- The upright marker from which judges measure where a robot stopped.
- Heights are from the floor. The socket is a 6.7 mm bore from 10.5 to 29.5, with an M3 set screw from the side at 23.
- The lower end must stay within 10 mm of the floor but never touch it; the robot's rocking moves it 0.5 mm up or down.
- The top must be seen from standing height: at least 130 mm, at most 170.
- No load but knocks from hands. Clubs will want to replace it themselves.
- 200 a year.

Quarter-inch hardwood rod, 6.35 mm, slides into the 6.7 bore and is sold everywhere, so a club can cut its own spare. The set screw bites into wood and holds; on a smooth metal rod it would have only friction.

I saw it to 146 mm. With its lower end 5.5 above the floor, rocking leaves 5 to 6 mm, and the top stands at 151.5.

The play of 0.35 over a 19 mm bore lets the top lean by about 2.4 mm. The lower end, only 5 mm below the bore, hardly moves, and that is the end nearest the target. The rod needs no shaping beyond the two cuts.

The model, in CadQuery:

```python
"""Dowel. z is 0 on its lower end, which stands 5.5 above the floor."""

import cadquery as cq

DOWEL_D = 6.35
DOWEL_L = 146

result = cq.Workplane("XY").circle(DOWEL_D / 2).extrude(DOWEL_L)
```
